Printed film runs down outside the right wall of a sealing machine, and an optical sensor reads the marks on its edge. This part holds the sensor on the wall. Datum: the wall's outer face; positions are y/z in mm, back from the front and up from the counter.

The wall has one M3 thread at 15/315. The film runs nearly vertically, 18.4 mm out from the wall at the sensor.

The sensor weighs 15 g. Its slot, 3 mm wide, is centred 14.3 mm from its mounting face. Two M3 × 12 screws pass through 8.5 mm of its body, nominally at 10/334 and 10/342.

To bring the print over the cup, the fitter must be able to shift the sensor up and down by at least 12 mm in all. 2,000 a year, indoors, with some splashes.

The film is 18.4 mm from the wall and the sensor's slot 14.3 mm from its base, so a flat plate 4 mm thick brings the slot to the film within 0.1 mm. No bend is needed.

That thickness also suits the sensor's screws, which reach 3.5 mm into threads in the plate.

I cut it by laser from S235 steel, 22 × 43 mm with 2 mm corners, tap two M3 holes and zinc plate it.

A vertical slot, 3.4 mm wide, lets the plate move 15 mm on the wall's screw. A single screw also lets the plate turn, so the fitter has to hold it square while tightening. With 15 g to carry, one screw is enough.

The part in FreeCAD (millimetres):

```python
"""Sensor bracket. x counts from the middle of the machine, so the wall's outer face is at x = 102; y and z are the brief's."""

import FreeCAD as App
import Part
from FreeCAD import Vector

CLEAR = {3: 3.4, 4: 4.5, 5: 5.5, 6: 6.6}
HALF = 102
MOUNT_T = 4
SENSOR_Z = 338
SENSOR_Y = 15
SENSOR_SCREW_Z = 315
SENSOR_SCREWS = ((-5, -4), (-5, 4))

plate = Part.makeBox(MOUNT_T, 22, SENSOR_Z + 8 - 303, Vector(HALF, SENSOR_Y - 11, 303))
corners = [e for e in plate.Edges if abs(e.tangentAt(e.FirstParameter).x) > 0.99]
plate = plate.makeFillet(2, corners)

# the slot sets the print over the cup
r = CLEAR[3] / 2
bottom = SENSOR_SCREW_Z + 3.5 - 15 / 2
top = SENSOR_SCREW_Z + 3.5 + 15 / 2
a = Vector(HALF, SENSOR_Y + r, bottom)
b = Vector(HALF, SENSOR_Y + r, top)
c = Vector(HALF, SENSOR_Y - r, top)
d = Vector(HALF, SENSOR_Y - r, bottom)
outline = Part.Wire([
    Part.LineSegment(a, b).toShape(),
    Part.Arc(b, Vector(HALF, SENSOR_Y, top + r), c).toShape(),
    Part.LineSegment(c, d).toShape(),
    Part.Arc(d, Vector(HALF, SENSOR_Y, bottom - r), a).toShape(),
])
slot = Part.Face(outline).extrude(Vector(MOUNT_T, 0, 0))

screws = [
    Part.makeCylinder(3 / 2, MOUNT_T, Vector(HALF, SENSOR_Y + y, SENSOR_Z + z), Vector(1, 0, 0))
    for y, z in SENSOR_SCREWS
]

result = plate.cut([slot] + screws)
Part.show(result)
```
